- What a sitter touches on a meeting chair, and what a table top touches when the chair is hung up for cleaning.
- Reference plane: through the frame rails' axes, 448 mm above the floor at the chair's middle, falling 6° forward. x runs forward.
- Inside it lies a 9 mm plywood core, underside 4.7 mm below the plane, from x −133 to 184. It is screwed to steel cross members, 25.4 mm wide, at x −80 and 100.
- The 22.2 mm rails run beside the core, and turn down from x 145 on a 51 mm centre-line radius.
- Seat height: 440 to 500 mm in the middle.
- The table slides in from the rear. Between the rails, the lowest steel is 19 mm below the plane. The chair's mass centre is at x −31.
- A steel bar stands behind, at x −189.
- Wiped with cleaner; 3,000 a year.

Self-skinning polyurethane foam, moulded round the core, gives cushion and wipeable skin in one shot, without a sewn cover.

In the middle, the top climbs from 22 mm above the plane at the rear to 61 mm at the nose, so the seat is level and about 488 mm high. The foam on the wood grows from some 22 mm at the core's rear to 52 mm where the nose begins to curve. The sides rise to form a dish, and the front rolls over with a 46 mm radius to ease the thighs. Underneath, the foam follows the rails and their bends with a 1 mm gap. The core's underside stays bare on the cross members, so the screws clamp wood to steel and not foam.

The high nose makes up for the plane's fall. With a nose at 26 mm, the top would gain only 4 mm on the plane and still fall 5.4° forward, about 31 mm from the rear edge to where the nose begins to curve, and a sitter would slide toward the front. The further 35 mm, in the middle and at the sides alike, level the seat and keep it within the 440 to 500 mm asked.

For hanging, four ridges reach 28 mm below the plane, 9 mm lower than any steel between the rails. They stand in the spaces behind and between the cross members, and bear from x −115 to 80, on both sides of the mass centre, which the high nose's foam moves forward by less than 10 mm. A ramp at each one's rear, 25 mm long, lets the table's edge ride under. Sides and ridges have 2° of draft for the mould.

The model, in FreeCAD:

```python
"""Seat."""

import FreeCAD as App
import Part
from FreeCAD import Vector
from math import degrees, radians, sin, sqrt, tan

TUBE_D, BEND_R = 22.225, 51  # 7/8 inch stock, one die for all bends
FOOT_X = 250
REAR_FOOT_Y = 163
REAR_KNEE_Z = 106
RAIL_Z, SEAT_SLOPE = 448, 6
RAIL_APEX, RAIL_CORNER = Vector(302, 211, 0), Vector(-157, 137, 0)  # in the rails' plane: where rail and diagonal would meet, and the rear corner
MEMBER_T = 7.938
MEMBERS = {"front": (100, 125), "rear": (-80, 95)}  # a cross member's x and its seat screws' y
SEAT_REAR, SEAT_REAR_HALF, SEAT_FRONT, SEAT_FRONT_HALF, SEAT_CORNER_R = -171, 144, 210, 209, 55
SEAT_ROWS = [(0, 22, 61, 199, -8), (210, 57, 75, 189, -3)]  # middle and side: y, top at the rear, top at the nose, x and z of the lip; the high nose levels the seat
NOSE_R, SEAT_EDGE_R, SEAT_GAP, DRAFT = 46, 2, 1, 2
CORE_T, CORE_REAR, CORE_FRONT, CORE_INSET, CORE_CORNER_R, CORE_EDGE_R, CORE_COVER = 9, -133, 184, 30, 25, 4, 10
RIDGES = [(-141, -96), (-64, 84)]  # anti-slip ridges behind and between the cross members, from x to x
RIDGE_Y, RIDGE_W, RIDGE_Z, RIDGE_R, RAMP_L, RAMP_H = 75, 22, -28, 3, 25, 10
KEY_D, KEY_X = 14, (-110, -45, 10, 65)  # holes that feed the ridges through the core
TEE_FLANGE, TEE_T, TEE_PRONG_L, TEE_PRONG_W = 19, 1.3, 6, 4  # tee nut
BAR_CLEAR = 1.5
SEAT = App.Placement(Vector(0, 0, RAIL_Z), App.Rotation(Vector(0, 1, 0), SEAT_SLOPE))
BAR_Z = -TUBE_D / 2 - BAR_CLEAR  # the bar's top face passes under the frame's rear run
CORE_Z = BAR_Z + MEMBER_T  # underside of the seat core
REAR_KNEE = Vector(-FOOT_X, REAR_FOOT_Y, REAR_KNEE_Z)
APEX, CORNER = SEAT.multVec(RAIL_APEX), SEAT.multVec(RAIL_CORNER)
DIAGONAL, RAIL = (APEX - REAR_KNEE).normalize(), (RAIL_APEX - RAIL_CORNER).normalize()
REACH = 260  # half the size of a cutting body


def rail_y(x):
    return RAIL_CORNER.y + (x - RAIL_CORNER.x) * RAIL.y / RAIL.x


def outline(points, radii, grow=0):
    """The edges of a convex polygon with rounded corners, its sides moved outwards by grow."""
    corners = []
    for i, (point, radius) in enumerate(zip(points, radii)):
        before = (points[i - 1] - point).normalize()
        after = (points[(i + 1) % len(points)] - point).normalize()
        inwards = (before + after).normalize()
        half = before.getAngle(after) / 2
        r = radius + grow if radius else 0
        tip = point - inwards * (grow / sin(half))
        corners.append((
            tip + before * (r / tan(half)),
            tip + inwards * (r / sin(half) - r),
            tip + after * (r / tan(half)),
        ))
    edges = []
    for i, (start, middle, end) in enumerate(corners):
        edges.append(Part.LineSegment(corners[i - 1][2], start).toShape())
        if radii[i]:
            edges.append(Part.Arc(start, middle, end).toShape())
    return edges


def drafted(points, radii, height, draft):
    """A solid from a plan at z = 0 to the height; its sides lean inwards by the draft."""
    base = outline(points, radii)
    end = [
        edge.translated(Vector(0, 0, height))
        for edge in outline(points, radii, -abs(height) * tan(radians(draft)))
    ]
    faces = [Part.Face(Part.Wire(base)), Part.Face(Part.Wire(end))]
    for a, b in zip(base, end):
        a0, a1 = (v.Point for v in a.Vertexes)
        b0, b1 = (v.Point for v in b.Vertexes)
        if isinstance(a.Curve, Part.Circle):
            side = Part.LineSegment(a0, b0).toShape()
            angle = degrees(a.LastParameter - a.FirstParameter)
            faces.append(side.revolve(a.Curve.Center, a.Curve.Axis, angle))
        else:
            faces.append(Part.Face(Part.makePolygon([a0, a1, b1, b0, a0])))
    return Part.makeSolid(Part.makeShell(faces))


def trapezoid(rear, rear_half, front, front_half):
    return [
        Vector(rear, -rear_half, 0),
        Vector(front, -front_half, 0),
        Vector(front, front_half, 0),
        Vector(rear, rear_half, 0),
    ]


def between_rails(rear, front, inset):
    return rear, rail_y(rear) - inset, front, rail_y(front) - inset


def seat_screws():
    return [(x, side * y) for x, y in MEMBERS.values() for side in (-1, 1)]


KEYS = [(x, side * RIDGE_Y) for x in KEY_X for side in (-1, 1)]


def make_seat_core():
    """It runs on into the seat's nose, where its rounded edge bears the thighs."""
    plan = outline(trapezoid(*between_rails(CORE_REAR, CORE_FRONT, CORE_INSET)), [CORE_CORNER_R] * 4)
    core = Part.Face(Part.Wire(plan)).extrude(Vector(0, 0, CORE_T))
    core.translate(Vector(0, 0, CORE_Z))
    top = max(core.Faces, key=lambda f: f.CenterOfMass.z)
    core = core.makeFillet(CORE_EDGE_R, top.Edges)
    return core.cut([Part.makeCylinder(KEY_D / 2, CORE_T, Vector(x, y, CORE_Z)) for x, y in KEYS])


def seat_insert():
    """The core with its tee nuts."""
    nut = make_tee_nut()
    return make_seat_core().fuse([nut.translated(Vector(x, y, CORE_Z + CORE_T)) for x, y in seat_screws()])


def seat_top():
    """The dished top, the nose that curves down, and the drafted sides."""
    middle, (half, *side) = SEAT_ROWS
    rear, low, lean = SEAT_REAR - 1, -TUBE_D, tan(radians(SEAT_SLOPE))
    sections = []
    for y, rear_z, nose_z, lip_x, _ in ((-half, *side), middle, (half, *side)):
        points = [
            Vector(rear, y, low),
            Vector(lip_x - low * lean, y, low),
            Vector(lip_x - nose_z * lean, y, nose_z),
            Vector(rear, y, rear_z),
        ]
        sections.append(Part.Wire(outline(points, (0, 0, NOSE_R, 0))))
    plan = trapezoid(SEAT_REAR, SEAT_REAR_HALF, SEAT_FRONT, SEAT_FRONT_HALF)
    sides = drafted(plan, (SEAT_CORNER_R, 0, 0, SEAT_CORNER_R), 5 * TUBE_D, DRAFT)
    sides.translate(Vector(0, 0, low - 1))

    def on_rim(edge):
        """The edges between the top or the nose and the drafted sides."""
        center = edge.CenterOfMass
        if center.x > 0:
            return center.z > low + 1 and abs(center.y) > 1
        return edge.BoundBox.ZMin > low + 1

    top = Part.makeLoft(sections, True, False, False, 8).common(sides)
    return top.makeFillet(SEAT_EDGE_R, [e for e in top.Edges if on_rim(e)])


def seat_room():
    """All that lies under the seat: it follows the rails and their return bends down to the lip, and the core's cover between them."""
    bend_x = RAIL_APEX.x - RAIL.x * BEND_R * tan(DIAGONAL.getAngle(CORNER - APEX) / 2)
    (*_, middle_z), (half, *_, side_z) = SEAT_ROWS
    over, low = TUBE_D / 2 + SEAT_GAP, -2 * TUBE_D
    sections = []
    for y in (-REACH, 0, REACH):
        lip_z = middle_z + (side_z - middle_z) * (y / half) ** 2
        sections.append(Part.makePolygon([
            Vector(0, y, low),
            Vector(REACH, y, low),
            Vector(REACH, y, lip_z),
            Vector(0, y, lip_z),
            Vector(0, y, low),
        ]))
    r = BEND_R + over
    front, top = Vector(r, 0, 0), Vector(0, 0, r)
    profile = Part.Wire([
        Part.Arc(front, Vector(r * sqrt(0.5), 0, r * sqrt(0.5)), top).toShape(),
        *Part.makePolygon([top, Vector(-2 * REACH, 0, r), Vector(-2 * REACH, 0, 0), front]).Edges,
    ])
    rails = Part.Face(profile).extrude(Vector(0, 2 * REACH, 0))
    rails.translate(Vector(bend_x, -REACH, -BEND_R))
    cover_plan = trapezoid(
        *between_rails(CORE_REAR - CORE_COVER, CORE_FRONT + CORE_COVER, CORE_INSET - CORE_COVER / RAIL.x)
    )
    cover = drafted(cover_plan, [CORE_CORNER_R + CORE_COVER] * 4, TUBE_D, -DRAFT)
    cover.translate(Vector(0, 0, CORE_Z))
    return Part.makeLoft(sections, True, False, False, 8).fuse(rails).cut(cover)


def ridge(rear, front):
    """It bears on a table top when the chair is hung up, and keeps the steel off it; the table's edge rides down its ramp."""
    plan = trapezoid(rear, RIDGE_W / 2, front, RIDGE_W / 2)
    pad = drafted(plan, [2 * RIDGE_R] * 4, RIDGE_Z - CORE_Z, DRAFT)
    pad.translate(Vector(0, 0, CORE_Z))
    ramp = Part.Face(Part.makePolygon([
        Vector(rear + 2 * RAMP_L, -RIDGE_W, RIDGE_Z - RAMP_H),
        Vector(rear - RAMP_L, -RIDGE_W, RIDGE_Z + 2 * RAMP_H),
        Vector(rear - RAMP_L, -RIDGE_W, RIDGE_Z - RAMP_H),
        Vector(rear + 2 * RAMP_L, -RIDGE_W, RIDGE_Z - RAMP_H),
    ])).extrude(Vector(0, 2 * RIDGE_W, 0))
    pad = pad.cut(ramp)
    edges = [e for e in pad.Edges if all(v.Z < RIDGE_Z + RAMP_H for v in e.Vertexes)]
    return pad.makeFillet(RIDGE_R, edges)


def seat_ridges():
    return [ridge(*ends).translated(Vector(0, side * RIDGE_Y, 0)) for ends in RIDGES for side in (-1, 1)]


def make_tee_nut():
    """Its four prongs are driven into the plywood and keep it from turning."""
    r = TEE_FLANGE / 2
    nut = Part.makeCylinder(r, TEE_T)
    notch = Part.Face(Part.makePolygon([  # where the prongs were cut out of the flange
        Vector(r - TEE_PRONG_W, 0, 0),
        Vector(r + 1.5, 0, 0),
        Vector(r, TEE_PRONG_L, 0),
        Vector(r - TEE_PRONG_W, 0, 0),
    ])).extrude(Vector(0, 0, TEE_T))
    return nut.cut([notch.rotated(Vector(0, 0, 0), Vector(0, 0, 1), angle) for angle in range(0, 360, 90)])


seat = seat_top().cut(seat_room())
for pad in seat_ridges():
    seat = seat.fuse(pad)

result = seat.cut(seat_insert()).removeSplitter()
Part.show(result)
```
